The head of this swivel ratchet needs its outer ring, 20,000 a year. It passes 202 N m at proof from a pawl inside to a fork outside, and must click at least every 4 degrees.

Datum: the ring's centre, y along the swivel axis, z along the drive. The fork's arm faces stand at y = ±14.6, with 8 mm holes on the y axis; each arm can spring out 3.4 for assembly. The throat between them has 16 radius, and the ring must swing right through it. A disc spring, 8.5 by 12.5 and 0.6 high as fitted, sits on each side.

Inside, the drive has a hub of 19.7 diameter. It runs on two 21.5 journals, one from z = 4.5 to 5.9 and one from −5 to −6.6, which share 27 kN. The pawl stands between z = −4.8 and 4.4. A dial's rim turns above z = 6.7; its boss, 21 across, reaches down inside the ring to z = 6.0, and two prongs within that width to 4.7. The outside sees damp and oil.

To swing through the throat the outside is part of a ball, 15.7 in radius, which leaves 0.3. I make the ring 13 thick, just under the dial. Flats at y = ±14.0 seat the disc springs. The fillet at each post's root is 8.9 across there, wider than the spring's 8.5 bore, and a spring with its inner edge on the flat would ride up on it by 0.04. So I fit each spring with its outer edge against the ring; its inner edge then stands 0.1 off the flat, clears the fillet and bears on the arm, 0.25 outside the hole.

The posts are forged in one piece with the ring: 7.9 in diameter, 3.4 into each arm, with a 0.5 fillet at the root and a chamfer that finds the hole. At proof each carries about 6.3 kN.

A hundred teeth give 3.6 degrees. They are 0.3 deep with tips at radius 10, clear of the hub by 0.15. The plain recesses at both ends are 21.6 across, wider than the tooth roots at 20.6, so a broach can pass right through. Both are bored in one chucking, as the drive's two journals must line up.

The material is 42CrMo4 at 52 HRC, chrome plated outside. Steel this hard can crack under load from the hydrogen it takes up in plating, so I have the ring baked at about 200 °C for 24 hours, begun within 4 hours of plating. That is cooler than its temper, so it stays at 52 HRC. The wall over the roots is 5.4 at its thickest. Its skin is estimated to yield slightly at proof torque.

CAD program (FreeCAD, mm):

```python
"""Head ring."""

import FreeCAD as App
import Part
from FreeCAD import Vector
from math import atan2, cos, radians, sin, sqrt

ROOT_FILLET = 0.5  # in the loaded corners of hardened pieces
THICK = 13
ARM_Y = 14.6
RING_R, RING_EDGE = 15.7, 1
POST_D, POST_REACH, POST_CHAMFER = 7.9, 3.4, 0.4  # each arm is spread by the reach to let the head in
RECESS_D, PILOT_D = 21.6, 19.8  # a plain bearing at each end of the teeth; the bore that leads the broach
TEETH, TIP_R, ROOT_R, TEETH_LOW, TEETH_HIGH, LEAD_IN = 100, 10, 10.3, -5, 4.5, 0.4  # the broach holds both radii to 0.025
DISC_HIGH = 0.6  # as fitted, outer edge against the ring: the inner edge would ride up on the post's fillet
PITCH = 360 / TEETH
RING_FLAT, POST_END = ARM_Y - DISC_HIGH, ARM_Y + POST_REACH


def tooth_points(numbers):
    """The corners of the ring's tooth gaps, counted clockwise from +Y."""
    gap = ((-0.42, TIP_R), (-0.05, ROOT_R), (0.05, ROOT_R), (0.42, TIP_R))
    return [(r * sin(radians((k + part) * PITCH)), r * cos(radians((k + part) * PITCH))) for k in numbers for part, r in gap]


def revolved(edges, axis):
    """The solid that a closed profile sweeps in a full turn about an axis through the origin."""
    return Part.Face(Part.Wire([edge.toShape() for edge in edges])).revolve(Vector(0, 0, 0), axis, 360)


pilot, recess, mouth = PILOT_D / 2, RECESS_D / 2, THICK / 2

# the centre of the edge's rounding, and where it runs into the ball
edge_z = mouth - RING_EDGE
edge_x = sqrt((RING_R - RING_EDGE) ** 2 - edge_z**2)
ball_x, ball_z = (v * RING_R / (RING_R - RING_EDGE) for v in (edge_x, edge_z))

# halfway round the edge's rounding
half = atan2(edge_x, edge_z) / 2
mid_x, mid_z = edge_x + RING_EDGE * sin(half), edge_z + RING_EDGE * cos(half)

# drawn towards +Y, so that the ball's seam goes with the flat
ball = revolved([
    Part.LineSegment(Vector(0, 0, -mouth), Vector(0, edge_x, -mouth)),
    Part.Arc(Vector(0, edge_x, -mouth), Vector(0, mid_x, -mid_z), Vector(0, ball_x, -ball_z)),
    Part.Arc(Vector(0, ball_x, -ball_z), Vector(0, RING_R, 0), Vector(0, ball_x, ball_z)),
    Part.Arc(Vector(0, ball_x, ball_z), Vector(0, mid_x, mid_z), Vector(0, edge_x, mouth)),
    Part.LineSegment(Vector(0, edge_x, mouth), Vector(0, 0, mouth)),
    Part.LineSegment(Vector(0, 0, mouth), Vector(0, 0, -mouth)),
], Vector(0, 0, 1))
ball = ball.common(Part.makeBox(
    3 * RING_R, 2 * RING_FLAT, 2 * THICK, Vector(-1.5 * RING_R, -RING_FLAT, -THICK)
))

post_r = POST_D / 2
root_r = post_r + ROOT_FILLET
root_mid = ROOT_FILLET * (1 - sqrt(0.5))
post = revolved([
    Part.LineSegment(Vector(0, 0, 0), Vector(root_r, 0, 0)),
    Part.LineSegment(Vector(root_r, 0, 0), Vector(root_r, RING_FLAT, 0)),
    Part.Arc(
        Vector(root_r, RING_FLAT, 0),
        Vector(post_r + root_mid, RING_FLAT + root_mid, 0),
        Vector(post_r, RING_FLAT + ROOT_FILLET, 0),
    ),
    Part.LineSegment(Vector(post_r, RING_FLAT + ROOT_FILLET, 0), Vector(post_r, POST_END - POST_CHAMFER, 0)),
    Part.LineSegment(Vector(post_r, POST_END - POST_CHAMFER, 0), Vector(post_r - POST_CHAMFER, POST_END, 0)),
    Part.LineSegment(Vector(post_r - POST_CHAMFER, POST_END, 0), Vector(0, POST_END, 0)),
    Part.LineSegment(Vector(0, POST_END, 0), Vector(0, 0, 0)),
], Vector(0, 1, 0))
posts = [post, post.mirror(Vector(0, 0, 0), Vector(0, 1, 0))]

# a recess at each end, and the lead-in of the teeth
profile = [
    (0, -mouth), (recess, -mouth), (recess, TEETH_LOW), (pilot + LEAD_IN, TEETH_LOW), (pilot, TEETH_LOW + LEAD_IN),
    (pilot, TEETH_HIGH - LEAD_IN), (pilot + LEAD_IN, TEETH_HIGH), (recess, TEETH_HIGH), (recess, mouth), (0, mouth),
]
outline = Part.makePolygon([Vector(x, 0, z) for x, z in profile + profile[:1]])
bore = Part.Face(outline).revolve(Vector(0, 0, 0), Vector(0, 0, 1), 360)

corners = tooth_points(range(TEETH))
outline = Part.makePolygon([Vector(x, y, -THICK) for x, y in corners + corners[:1]])
gaps = Part.Face(outline).extrude(Vector(0, 0, 2 * THICK))

result = ball.multiFuse(posts).cut(bore).cut(gaps)
Part.show(result)
```
